Fixed foot of a floor-mounted robot arm; the harness enters through it. Datum: floor and waist axis, y to the back.
- Floor: M16 anchors at (±162, ±162).
- Above: output face of the waist reducer, 150 diameter, at height 146; eight M10 threads on a 112 circle, the first 22.5° from x; 6 mm pin at x = 56. Its 222 case turns above height 153.
- Centre: fixed cable tube, 55 outside, with a 60 × 6 collar under the reducer.
- Stop post: 22 diameter with M12 stud, at y = 134; takes 14 kN sideways at height 181.
- Zero block: 40 × 26 foot at y = −127, height 128, M6 at x = ±11, 6 mm pin.
- Back: 180 × 120 connector plate at y = 225, centred at height 68, M5 at (±82, ±30), (±45, ±53).
- Inside: harness clamps at radius 128, 35° and −125°, height 100; two M6 each, 52 apart along the radius. Earth terminal, M5.
- Air: M14 × 1 bulkhead coupling, 9 long, at (80, 202), height 130.
- Grease: a 72 × 2 O-ring seals the reducer's output face. Old grease leaves round the tube's collar, by an outlet with an M10 × 1 plug, 8 long.
- Overturning moment: 2400 Nm peak.
- Coolant mist. 300 a year.

The base needs a hollow, stiff shape with many machined seats, and 300 a year suits a sand casting. Grey iron is used because weight does no harm here.

A round pedestal with 10 mm walls rises from a 375 mm square foot, 18 thick. Across the anchors' diagonal, one of them sees 2400 / 0.458 = 5.2 kN. A neck of radius 100 lifts the reducer's seat clear of the pedestal. Under that seat the metal is 24 thick, less 4 for the screw heads, so M10 × 40 screws put in from below reach 20 into the reducer.

The post stands in a socket 36 deep, in a boss of its own, with the M12 thread below. The boss carries the bending, so the thread only holds the post down.

A box at the back gives the connector plate a flat face and a 144 × 86 opening, wide enough to reach the harness. The outer walls are drafted 1.3° or more, and the main seats carry about 3 mm of stock for milling.

The model, in FreeCAD:

```python
"""Base."""

import math
import FreeCAD as App
import Part
from FreeCAD import Vector

STOCK = 3
DRAFT = 1.5
LEAD_IN = 0.5
IRON_TIGHT = 0.015
PITCH = {3: 0.5, 4: 0.7, 5: 0.8, 6: 1, 8: 1.25, 10: 1.5, 12: 1.75}
CLEAR = {3: 3.4, 4: 4.5, 5: 5.5, 6: 6.6, 8: 9, 10: 11}
SPOT = {3: 6, 4: 8, 5: 10, 6: 11, 8: 15, 10: 18}
DRILL_POINT, JIG_POINT = math.tan(math.radians(20)), math.tan(math.radians(31))


def frame(origin, x_dir, z_dir):
    return App.Placement(origin, App.Rotation(x_dir, z_dir.cross(x_dir), z_dir, "ZXY"))


def level(x, y, z, way=1):
    return frame(Vector(x, y, z), Vector(1, 0, 0), Vector(0, 0, way))


def side(x, y, z, way=1):
    return frame(Vector(x, y, z), Vector(1, 0, 0), Vector(0, way, 0))


def end(x, y, z, way=1):
    return frame(Vector(x, y, z), Vector(0, 1, 0), Vector(way, 0, 0))


def shifted(plane, u, v, w):
    """The plane moved along its own axes."""
    return plane.multiply(App.Placement(Vector(u, v, w), App.Rotation()))


def placed(shape, plane):
    return shape.transformed(plane.toMatrix())


def polar(r, angle):
    return r * math.cos(math.radians(angle)), r * math.sin(math.radians(angle))


def ring(d, count, first=0.0):
    return tuple(polar(d / 2, first + 360 * k / count) for k in range(count))


def grid(us, vs):
    return tuple((u, v) for u in us for v in vs)


def oblong(u0, u1, v0, v1, r=0):
    return [(u0, v0, r), (u1, v0, r), (u1, v1, r), (u0, v1, r)]


def outline(corners):
    """A face from corners (u, v) or (u, v, radius)."""
    spots, turns = [Vector(c[0], c[1], 0) for c in corners], []
    for k, c in enumerate(corners):
        p, r = spots[k], c[2] if len(c) > 2 else 0
        if not r:
            turns.append((p,))
            continue
        a, b = spots[k - 1] - p, spots[(k + 1) % len(spots)] - p
        a.normalize()
        b.normalize()
        half = a.getAngle(b) / 2
        middle = a + b
        middle.normalize()
        turns.append((p + a * (r / math.tan(half)), p + middle * (r / math.sin(half) - r), p + b * (r / math.tan(half))))
    edges = []
    for turn, following in zip(turns, turns[1:] + turns[:1]):
        if len(turn) == 3:
            edges.append(Part.Arc(*turn).toShape())
        if (following[0] - turn[-1]).Length > 1e-6:
            edges.append(Part.LineSegment(turn[-1], following[0]).toShape())
    return Part.Face(Part.Wire(edges))


def slab(corners, plane, height):
    return placed(outline(corners).extrude(Vector(0, 0, height)), plane)


def drafted(u0, u1, v0, v1, r, plane, up, draft=DRAFT):
    """A rounded oblong drawn up from the parting plane, narrowing by the draft."""
    d = up * math.tan(math.radians(draft))
    foot = outline(oblong(u0, u1, v0, v1, r)).OuterWire
    top = outline(oblong(u0 + d, u1 - d, v0 + d, v1 - d, r - d)).OuterWire
    return placed(Part.makeLoft([foot, top.translated(Vector(0, 0, up))], True, True), plane)


def crowned(solid, radius):
    top = max(v.Z for v in solid.Vertexes)
    return solid.makeFillet(radius, [e for e in solid.Edges if all(v.Z > top - 0.001 for v in e.Vertexes)])


def turned(profile, plane=App.Placement()):
    """A profile of (radius, height) or (radius, height, corner radius), revolved about the plane's normal."""
    face = outline(profile).rotated(Vector(0, 0, 0), Vector(1, 0, 0), 90)
    return placed(face.revolve(Vector(0, 0, 0), Vector(0, 0, 1), 360), plane)


def joints(body, parts):
    """The edges above z = 0 where the fused parts meet."""
    old = Part.makeCompound([e for part in parts for e in part.Edges])
    found = []
    for e in body.Edges:
        middle = e.valueAt((e.FirstParameter + e.LastParameter) / 2)
        if middle.z > 0 and old.distToShape(Part.Vertex(middle))[0] > 0.001:
            found.append(e)
    return found


def holes(kind, plane, at, d, depth, through=False, pitch=0, point=DRILL_POINT):
    """Cutters for like holes at places on a plane whose normal points out of the metal.

    The kind is drill, tap, ream or flat.
    """
    # the drill's diameter, and how deep its full diameter goes
    core, deep = d, depth
    if kind == "tap":
        core, deep = round((d - pitch) * 10 + 0.01) / 10, depth + 2 * pitch * (not through)
    elif kind == "ream":
        core, deep = round(d - 0.2, 1), depth + (not through)
    if through or kind == "flat":
        foot = [(0, -depth)]
    else:
        foot = [(core / 2, -depth), (core / 2, -deep), (0, -deep - core / 2 * point)]
    one = turned(list(dict.fromkeys([(0, STOCK), (d / 2, STOCK), (d / 2, -depth), *foot])))
    return [placed(one, shifted(plane, u, v, 0)) for u, v in at]


def tapped(plane, at, size, engaged, point=DRILL_POINT):
    return holes("tap", plane, at, size, engaged + 2 * PITCH[size], pitch=PITCH[size], point=point)


def tapped_through(plane, at, size, depth):
    return holes("tap", plane, at, size, depth, True, PITCH[size])


def passed(plane, at, size, depth):
    return holes("drill", plane, at, CLEAR[size], depth, True)


def sunk(plane, at, size, depth):
    return holes("flat", plane, at, SPOT[size], depth)


def bore(plane, steps):
    """A stepped seat: (diameter, depth) from the mouth inward, each step with its lead-in."""
    profile, top = [(0, STOCK), (steps[0][0] / 2 + LEAD_IN, STOCK)], 0
    for d, depth in steps:
        profile += [(d / 2 + LEAD_IN, -top), (d / 2, -top - LEAD_IN), (d / 2, -depth)]
        top = depth
    return [turned([*profile, (0, -top)], plane)]


def flat(plane, span, high=8):
    """A machined face: all that stands above the plane within u0, u1, v0, v1 is taken off."""
    return [slab(oblong(*span), plane, high)]


def window(plane, corners, depth):
    """A milled opening or recess."""
    return [slab(corners, shifted(plane, 0, 0, -depth), depth + STOCK)]


def around(half):
    return -half, half, -half, half


def machine(part, features):
    """Takes the features out of the part."""
    for cutters in features.values() if isinstance(features, dict) else features:
        part = part.cut(cutters)
    return part


DOWEL = 6
DOWEL_LONG = 16

# the waist reducer's output: diameter, height, screws and dowel
OUTPUT_D, OUTPUT_HIGH = 150, 51
OUTPUT_SCREWS = ring(112, 8, 22.5)
OUTPUT_DOWEL = ((56, 0),)
O_GROOVE = (2.7, 1.6, 5)
O_ROOM = O_GROOVE[1]
J1_FACE_RING = 76
TUBE_SEAL = (55, 70, 8)

FOOT, FOOT_HIGH, FOOT_CORNER, FOOT_BOLTS = 375, 18, 22, grid((-162, 162), (-162, 162))
PEDESTAL_R, PEDESTAL_HIGH, NECK_R, NECK_HIGH = 181, 125, 100, 150
BASE_WALL, BASE_CEILING = 10, 122
BOX_HALF, BOX_BACK, BOX_HIGH = 100, 225, 132
J1_FACE = 197  # the back of the waist reducer's case flange; the reducer hangs down from it
J1_OUT = J1_FACE - OUTPUT_HIGH
STOP_R, BLOCK_Y, BLOCK_SEAT, BLOCK_SCREWS = 134, -127, 128, grid((-11, 11), (0,))
POST_D, POST_MOUTH, POST_FLOOR, POST_BOSS = 22, 136, 100, (56, 88)  # the stop post's socket; its boss: diameter, underside
TUBE_D = TUBE_SEAL[0]
TUBE_COLLAR = (60, 6)
GREASE_PLUG = (10, 1, 8)  # M10 x 1, 8 long
GALLERY_D, J1_OUTLET = 71, end(-NECK_R - 0.5, 0, J1_OUT - TUBE_COLLAR[1], -1)
PANEL = side(0, BOX_BACK, 68)
PANEL_SCREWS = grid((-82, 82), (-30, 30)) + grid((-45, 45), (-53, 53))
AIR_INLET, INLET_THREAD = level(80, 202, BOX_HIGH - 2), (14, 1, 9)  # on the box's corner
BASE_EARTH = level(0, 70, BASE_CEILING + 2, -1)
LOOP_R = 128
LOOP_PAD = 100
LOOP_SCREWS = grid((-26, 26), (0,))
LOOP_SEATS = [frame(Vector(*polar(LOOP_R, angle), LOOP_PAD), Vector(*polar(1, angle), 0), Vector(0, 0, -1)) for angle in (35, -125)]
BASE_TOP = {
    "neck": flat(level(0, 0, NECK_HIGH), around(105)),
    "block seat": window(level(0, BLOCK_Y, BLOCK_SEAT + STOCK), oblong(-32, 32, -24, 22, 11), STOCK),
    "reducer seat": bore(level(0, 0, NECK_HIGH), ((OUTPUT_D, NECK_HIGH - J1_OUT), (J1_FACE_RING, NECK_HIGH - J1_OUT + O_ROOM), (GALLERY_D, NECK_HIGH - J1_OUT + TUBE_COLLAR[1]), (TUBE_D, NECK_HIGH - BASE_CEILING + 1))),
    "reducer screws": passed(level(0, 0, J1_OUT), OUTPUT_SCREWS, 10, J1_OUT - BASE_CEILING + 1),
    "dowel": holes("ream", level(0, 0, J1_OUT), OUTPUT_DOWEL, DOWEL - IRON_TIGHT, DOWEL_LONG / 2),
    "block screws": tapped_through(level(0, BLOCK_Y, BLOCK_SEAT), BLOCK_SCREWS, 6, 18),
    "block dowel": holes("ream", level(0, BLOCK_Y, BLOCK_SEAT), ((0, 0),), DOWEL - IRON_TIGHT, DOWEL_LONG / 2),
    "post socket": bore(level(0, STOP_R, POST_MOUTH), ((POST_D, POST_MOUTH - POST_FLOOR),)),
    "stop post": tapped_through(level(0, STOP_R, POST_FLOOR), ((0, 0),), 12, POST_FLOOR - POST_BOSS[1]),
    "air inlet seat": holes("flat", shifted(AIR_INLET, 0, 0, 2), ((0, 0),), 28, 2),
    "air inlet": holes("tap", AIR_INLET, ((0, 0),), INLET_THREAD[0], 16, pitch=INLET_THREAD[1]),
}
FOOT_SEATS = holes("flat", level(0, 0, FOOT_HIGH), FOOT_BOLTS, 30, 2)
FOOT_HOLES = holes("drill", level(0, 0, FOOT_HIGH - 2), FOOT_BOLTS, 18, FOOT_HIGH - 2, True)
BASE_BOTTOM = {
    "sole": flat(level(0, 0, 0, -1), (-190, 190, -BOX_BACK - 8, 190)),
    "screw seats": sunk(level(0, 0, BASE_CEILING, -1), OUTPUT_SCREWS, 10, 4),
    "earth seat": holes("flat", shifted(BASE_EARTH, 0, 0, 2), ((0, 0),), 18, 2),
    "earth screw": tapped(BASE_EARTH, ((0, 0),), 5, 7.5),
}
LOOP_THREADS = [tapped(seat, LOOP_SCREWS, 6, 12, JIG_POINT) for seat in LOOP_SEATS]
BASE_OUTLET = [
    holes("tap", J1_OUTLET, ((0, 0),), GREASE_PLUG[0], GREASE_PLUG[2] + 2, pitch=GREASE_PLUG[1], point=JIG_POINT),
    holes("drill", J1_OUTLET, ((0, 0),), 6, 68, point=JIG_POINT),
]
BASE_BACK = {
    "panel face": flat(PANEL, (-102, 102, -66, 72)),
    "window": window(PANEL, oblong(-72, 72, -43, 43, 12), 18),
    "panel screws": tapped(PANEL, PANEL_SCREWS, 5, 7),
}
BASE_DECK = PEDESTAL_HIGH - BASE_WALL - 2
SEAM_BACK = App.Placement(Vector(0, 0, 0), App.Rotation(Vector(0, 0, 1), 90))  # puts a turned part's seam inside the box


def base_body():
    sole, deck = level(0, 0, -STOCK), BASE_DECK
    # the neck starts where the fillet at its root ends
    root = 4
    lean = math.atan2(1, NECK_HIGH + STOCK - PEDESTAL_HIGH)
    run = root / math.tan((math.pi / 2 + lean) / 2)
    neck_r, neck_z = NECK_R + 1 - run * math.sin(lean), PEDESTAL_HIGH + run * math.cos(lean)
    pedestal = turned([(0, -STOCK), (PEDESTAL_R, -STOCK), (PEDESTAL_R - 3, PEDESTAL_HIGH, 10), (NECK_R + 1, PEDESTAL_HIGH, root), (neck_r, neck_z), (0, neck_z)], SEAM_BACK)
    neck = turned([(0, neck_z), (neck_r, neck_z), (NECK_R, NECK_HIGH + STOCK), (0, NECK_HIGH + STOCK)])
    box = crowned(drafted(-BOX_HALF - 2, BOX_HALF + 2, 40, BOX_BACK + 2 * STOCK, 12, sole, BOX_HIGH + STOCK), 4)
    body = pedestal.fuse([neck, box]).removeSplitter()
    body = body.makeFillet(3, joints(body, [pedestal, neck, box]))

    foot = crowned(drafted(*around(FOOT / 2), FOOT_CORNER, sole, FOOT_HIGH + STOCK, draft=2), 3)
    joined = body.fuse(foot).removeSplitter()
    body = joined.makeFillet(2.5, joints(joined, [body, foot]))

    boss = turned([(0, deck), (POST_BOSS[0] / 2, deck), (POST_BOSS[0] / 2 - 1, POST_MOUTH, 2), (0, POST_MOUTH)], level(0, STOP_R, 0))
    pad = drafted(-25, 25, BLOCK_Y - 19, BLOCK_Y + 18, 5, level(0, 0, deck), BLOCK_SEAT + STOCK - deck, draft=3)
    return body.fuse([boss, pad]).removeSplitter()


def base_room():
    sole, deck, inner = level(0, 0, -STOCK), BASE_DECK, PEDESTAL_R - BASE_WALL
    room = turned([(0, -STOCK), (inner, -STOCK), (inner - 4, deck, 8), (NECK_R - 12, deck, 4), (NECK_R - 18, BASE_CEILING, 4), (0, BASE_CEILING)], SEAM_BACK)
    box = crowned(drafted(-BOX_HALF + 12, BOX_HALF - 12, 60, BOX_BACK - 12, 14, sole, BASE_CEILING + STOCK - 2, draft=2), 5)
    room = room.fuse(box).removeSplitter()
    room = room.cut(turned([(0, POST_BOSS[1]), (POST_BOSS[0] / 2 - 2, POST_BOSS[1], 6), (POST_BOSS[0] / 2, POST_MOUTH), (0, POST_MOUTH)], level(0, STOP_R, 0)))
    for seat in LOOP_SEATS:
        room = room.cut(slab(oblong(-36, 46, -15, 15, 5), shifted(seat, 0, 0, -20), 20))
    return room.removeSplitter()


part = base_body().cut(base_room()).removeSplitter()
for features in (BASE_BOTTOM, BASE_TOP, BASE_BACK, (FOOT_SEATS, FOOT_HOLES), LOOP_THREADS, BASE_OUTLET):
    part = machine(part, features)

result = part
Part.show(result)
```
